If the belt of a powered shoulder joint goes slack, something soft should catch it before it flaps. Fixed stainless posts stand just inside its two straight runs, and each needs a loose roller.

A post is 8.92 across and 42 long, between a side plate and a tie bar. The tips of the taut belt's teeth pass 7.1 from the post's axis, and the roller mustn't touch them then. The belt is polyurethane, 25 wide, from 12 to 37 above the plate. It runs at no more than about 0.1 m/s.

There's no steady load, only the touch of a slack belt, and nobody will oil the roller. Make eight a year.

No oil and a soft belt point to acetal: it slides dry on stainless steel and doesn't wear the teeth. At eight a year the roller is turned from rod, with a reamed bore.

The outside is 13, so 7.1 - 6.5 = 0.6 stays free beside a taut belt, and a slack one is caught after very little travel. The bore is 9 on the 8.92 post. That leaves a wall of 2, enough where the load is only a touch. At 0.1 m/s of belt the roller turns at about 150 rpm, so the plain bore serves as its bearing.

It is 41.4 long. The post's 42 then leaves 0.6 of end play, so tightening the tie bar can't clamp it, and the belt's full width is always backed. The outer edges have a 0.5 chamfer.

The model, in build123d:

```python
"""Spreader roller."""

import math
from build123d import *

LEAD = 0.5  # lead-in chamfer
IDLER_D = 13
SLEEVE_D = 9
SLEEVE_L = 42


def half_section(points):
    with BuildSketch(Plane.XZ) as section:
        Polygon(*points, align=None)
    return section.sketch


def drills(holes):
    """The metal that a list of holes takes away."""
    tools = []
    for h in holes:
        r = h.d / 2
        wall = [(h.sink / 2, 0), (r, h.sink / 2 - r)] if h.sink else [(h.tap / 2, 0), (h.tap / 2, h.thread)] if h.tap else [(r, 0)]
        if h.tap and h.thread < h.depth:
            wall += [(r, h.thread)]
        if not h.tap or h.thread < h.depth:
            wall += [(r, h.depth)]
        tip = h.depth + (r / math.tan(math.radians(59)) if h.point == "cone" else 0)
        with BuildPart() as tool:
            revolve(half_section([(0, 0), *wall, (0, tip)]), axis=Axis.Z)
        tools.append(Plane(h.at, z_dir=h.along).location * tool.part)
    return tools


def chamfered(points, *corners, by=LEAD):
    """A turned outline with a lead-in at each of the listed corners."""
    out = []
    for k, p in enumerate(points):
        for q in (points[k - 1], points[(k + 1) % len(points)]) if k in corners else (p,):
            step = by / math.dist(p, q) if k in corners else 0
            out.append((p[0] + (q[0] - p[0]) * step, p[1] + (q[1] - p[1]) * step))
    return out


ROLLER_L = SLEEVE_L - 0.6
ROLLER_OUTLINE = chamfered([(SLEEVE_D / 2, 0), (IDLER_D / 2, 0), (IDLER_D / 2, ROLLER_L), (SLEEVE_D / 2, ROLLER_L)], 1, 2)
outline = ROLLER_OUTLINE
holes = ()

with BuildPart() as piece:
    revolve(half_section(outline), axis=Axis.Z)
    if holes:
        add(drills(holes), mode=Mode.SUBTRACT)

result = piece.part
```
